We need the foot of a robot vacuum's charging dock. Distances run from the docked robot's centre toward the dock, heights from the floor, mm.

The robot's belly is at 9.5. Its caster, 27 across, stands on the floor at 119 on the middle line. Charging plates, 15 square, are at 113.5, ±28, with undersides at 9.1. Each is met by a bronze leaf, 8 wide and 0.8 thick, that lies against your part's underside (height 4.5) from a 2.2 mm screw at 174, ±28. The leaf's lead comes down 7 behind the screw.

A hollow tower stands on you at height 6.5: a ring sector of radius 164 to 204.5, ±24.8 degrees, corners 12.5. A circuit board rests at height 52, and 2.9 mm screws at 182, ±41 go up through it into the tower. Rubber feet, 10 across and 3 high, belong at 174, ±62 and 194, ±14. A flat sole closes you from below. 300,000 a year.

The caster stands between the two charging plates, so the foot has to be a fork. Its slot is 34 mm wide, 3.5 mm clear of the caster on each side, and its root stays 6.5 mm ahead of it. The prongs reach to 100, past the plates, and their top at 6.5 passes 3 mm under the belly.

It is an ABS moulding with 2 mm walls. The sides lean in by 8 degrees from the vertical, which frees it from the tool. The edge is still steep: it draws in only 0.8 mm over its 6 mm of height.

Each leaf's hump comes up through a slot 15 mm long, with 0.7 mm at each side. Ribs underneath guide the leaf closer, to 0.15 mm, so it can't twist on its single screw. The two posts for board and tower are hollow from below, so that the screws sit near the top and stay short. Four raised seats set the rubber feet at their height.

CAD program (CadQuery, mm):

```python
"""Dock base. The origin is on the floor under the docked robot's centre; the dock lies toward -x, so distances toward it are negative here."""

import math
import cadquery as cq

THIN = 2
RIB = 1.5
DRAFT, RIB_DRAFT = 1, 0.6
CLEAR = 3.3
SMALL_PILOT = 1.7
SMALL_BOSS = 4.6
PAD_X = -113.5
PAD_Y = 28
DOCK_R = (164, 204.5)
DOCK_HALF_ANGLE = 24.8
DOCK_CORNER = 12.5
DOCK_BASE = 6.5
DOCK_SKIRT = 2
FORK_TIP, FORK_ROOT, FORK_HALF, FORK_SLOT = -100, -139, 46, 17
DOCK_POST = (-182, 41)
DOCK_BOARD_Z = 52
CONTACT_SCREW_X = -174
CONTACT_W = 8
DOCK_FEET = [(-174, 62), (-194, 14)]
DOCK_LOW = 0.5
FOOT_D = 10
FOOT_H = 3
SIDES = (-1, 1)  # left, right


def lean(height, angle=DRAFT):
    return abs(height) * math.tan(math.radians(angle))


def polar(r, angle):
    return r * math.cos(math.radians(angle)), r * math.sin(math.radians(angle))


def both(*points):
    """The points and their mirror images across the robot's middle."""
    return [(x, side * y) for x, y in points for side in SIDES]


def level(z):
    return cq.Workplane("XY", origin=(0, 0, z))


def outline(z, corners):
    """A closed outline at height z through (x, y, r) corners, rounded where r is not 0; the first is sharp."""
    path = level(z).moveTo(*corners[0][:2])
    for before, (x, y, r), after in zip(corners, corners[1:], corners[2:] + corners[:1]):
        corner = cq.Vector(x, y)
        if not r:
            path = path.lineTo(x, y)
            continue
        back = (cq.Vector(*before[:2]) - corner).normalized()
        ahead = (cq.Vector(*after[:2]) - corner).normalized()
        half_angle = back.getAngle(ahead) / 2
        reach = r / math.tan(half_angle)
        start = corner + back * reach
        middle = corner + (back + ahead).normalized() * (r / math.sin(half_angle) - r)
        end = corner + ahead * reach
        path = path.lineTo(start.x, start.y).threePointArc((middle.x, middle.y), (end.x, end.y))
    return path.close().val()


def posts(points, d, root, tip, draft=RIB_DRAFT):
    """Round posts that are d across at their tips."""
    return (
        level(root)
        .pushPoints(points)
        .circle(d / 2 + lean(tip - root, draft))
        .extrude(tip - root, taper=draft)
    )


def dock_plan(z, grow=0):
    (r0, r1), a = DOCK_R, DOCK_HALF_ANGLE
    side = []
    # start, middle and end of the outer and the inner corner's arc
    for r, toward in ((r1 - DOCK_CORNER, 180), (r0 + DOCK_CORNER, 0)):
        b = a - math.degrees(math.asin(DOCK_CORNER / r))
        x, y = polar(r, 180 - b)
        for angle in (toward - b, (toward - b + 90 - a) / 2, 90 - a):
            dx, dy = polar(DOCK_CORNER + grow, angle)
            side.append((x + dx, y + dy))
    other = [(x, -y) for x, y in side]
    return (
        level(z)
        .moveTo(*side[0])
        .threePointArc((-r1 - grow, 0), other[0])
        .threePointArc(other[1], other[2])
        .lineTo(*other[5])
        .threePointArc(other[4], other[3])
        .threePointArc((-r0 + grow, 0), side[3])
        .threePointArc(side[4], side[5])
        .lineTo(*side[2])
        .threePointArc(side[1], side[0])
        .close()
        .val()
    )


def fork_plan(z, grow=0, inset=0):
    """The forked foot's outline, with every side moved in by inset."""
    edge = grow - inset
    half, slot, tip, root = FORK_HALF + edge, FORK_SLOT - edge, FORK_TIP + edge, FORK_ROOT + edge
    slope = math.atan2(14, 27)
    back, shoulder = -175 + inset, -148 - inset * math.tan(slope / 2)
    back_half = half + (shoulder - back) * math.tan(slope)
    side = [
        (back, -back_half, 0),
        (shoulder, -half, 20 + inset),
        (tip, -half, 11 + edge),
        (tip, -slot, 11 + edge),
        (root, -slot, 15 - edge),
    ]
    return outline(z, side + [(x, -y, r) for x, y, r in side[::-1]])


def dock_footprint(grow, z0, z1, draft=8):
    """Plinth and forked foot; the fork takes the caster."""
    inset = lean(z1 - z0, draft)
    skirt = DOCK_SKIRT + grow
    plinth = cq.Solid.makeLoft([dock_plan(z0, skirt), dock_plan(z1, skirt - inset)], True)
    fork = cq.Solid.makeLoft([fork_plan(z0, grow), fork_plan(z1, grow, inset)], True)
    return cq.Workplane(obj=plinth).union(cq.Workplane(obj=fork))


under = DOCK_BASE - THIN
part = dock_footprint(0, DOCK_LOW, DOCK_BASE).cut(dock_footprint(-THIN, DOCK_LOW, under))

foot_r, foot_drop = (FOOT_D + 0.6) / 2, under - FOOT_H
foot = cq.Solid.makeCone(foot_r, foot_r - lean(foot_drop), foot_drop, dir=cq.Vector(0, 0, -1))
for x, y in both(*DOCK_FEET):
    part = part.union(cq.Workplane(obj=foot.translate(cq.Vector(x, y, under))))

part = (
    part.union(posts(both(DOCK_POST), 9, DOCK_BASE, DOCK_BOARD_Z))
    .cut(posts(both(DOCK_POST), 6, under, DOCK_BOARD_Z - THIN))
    .cut(posts(both(DOCK_POST), CLEAR, under, DOCK_BOARD_Z, 0))
    .union(posts(both((CONTACT_SCREW_X, PAD_Y)), SMALL_BOSS, DOCK_BASE, DOCK_BASE + 5))
    .cut(posts(both((CONTACT_SCREW_X, PAD_Y)), SMALL_PILOT, under, DOCK_BASE + 5, 0))
)

ribs = (
    level(under)
    .pushPoints(both(*[(-160, PAD_Y + way * (CONTACT_W / 2 + 0.9)) for way in SIDES]))
    .rect(8, RIB)
    .extrude(-1.5)
)
windows = (
    level(under)
    .pushPoints(both((PAD_X - 1.5, PAD_Y)))
    .rect(15, CONTACT_W + 1.4)
    .extrude(THIN)
    .edges("|Z")
    .fillet(1)
)
part = (
    part.union(ribs)
    .cut(windows)
    .cut(posts(both((CONTACT_SCREW_X - 7, PAD_Y)), 4, under, DOCK_BASE, 0))
)

result = part
```
